Peltier modules in a liquid chiller draw heat from both faces of this coolant passage. From its centre, three 40 x 40 mm modules lie on each face at 0 and ±60 mm along the flow, pressed on at about 1.4 MPa, and the two module planes must be 8.0 mm apart and flat. Aluminium headers, furnace brazed to it, have faces at ±85 mm and sockets 6 mm deep, 48.2 x 8.6 mm with round ends, each opening into a 44 x 6 mm chamber; clamp screws 4 mm thick pass 28 mm to either side of the centreline. It carries 3 L/min of inhibited water or glycol and is tested at 1.5 bar; 2,400 are needed a year.

Six modules must draw heat evenly over a 40 mm width, which asks for several parallel bores. An extrusion gives all of them at once, and at 2,400 a year the die is shared well. 6063 extrudes cleanly and brazes to the headers.

Seven 4 mm bores at 6 mm pitch span exactly 40 mm. The 2 mm webs between them carry the clamp pressure: 1.4 MPa over a 6 mm pitch is about 4 MPa in a web. At 3 L/min the water moves at 0.57 m/s.

The section is 48 mm wide, which leaves 2 mm to each screw, and its round ends fit the sockets. It is sawn to 182 mm so that it fills both.

The tube is extruded 8.4 mm thick. After brazing, the middle 164 mm is ground to 8.0 mm, which removes furnace distortion under the modules and leaves 2 mm over the bores.

CAD program (FreeCAD, mm):

```python
"""Flat tube."""

import FreeCAD as App
import Part
from FreeCAD import Vector

FLAT_L, FLAT_W, FLAT_T, BORES, BORE_D, BORE_PITCH = 182, 48, 8, 7, 4, 6
RAW_T, LAND_L = FLAT_T + 0.4, 164  # as extruded, and what is ground flat after brazing

x0 = -FLAT_L / 2
r = RAW_T / 2
y = FLAT_W / 2 - r  # centre of the rounded sides

profile = Part.Wire([
    Part.LineSegment(Vector(x0, -y, -r), Vector(x0, y, -r)).toShape(),
    Part.Arc(Vector(x0, y, -r), Vector(x0, y + r, 0), Vector(x0, y, r)).toShape(),
    Part.LineSegment(Vector(x0, y, r), Vector(x0, -y, r)).toShape(),
    Part.Arc(Vector(x0, -y, r), Vector(x0, -y - r, 0), Vector(x0, -y, -r)).toShape(),
])
tube = Part.Face(profile).extrude(Vector(FLAT_L, 0, 0))

cuts = [
    Part.makeCylinder(
        BORE_D / 2, FLAT_L, Vector(x0, (i - (BORES - 1) / 2) * BORE_PITCH, 0), Vector(1, 0, 0)
    )
    for i in range(BORES)
]
for z in (FLAT_T / 2, -RAW_T):
    cuts.append(
        Part.makeBox(LAND_L, FLAT_W, RAW_T - FLAT_T / 2, Vector(-LAND_L / 2, -FLAT_W / 2, z))
    )

result = tube.cut(cuts)
Part.show(result)
```
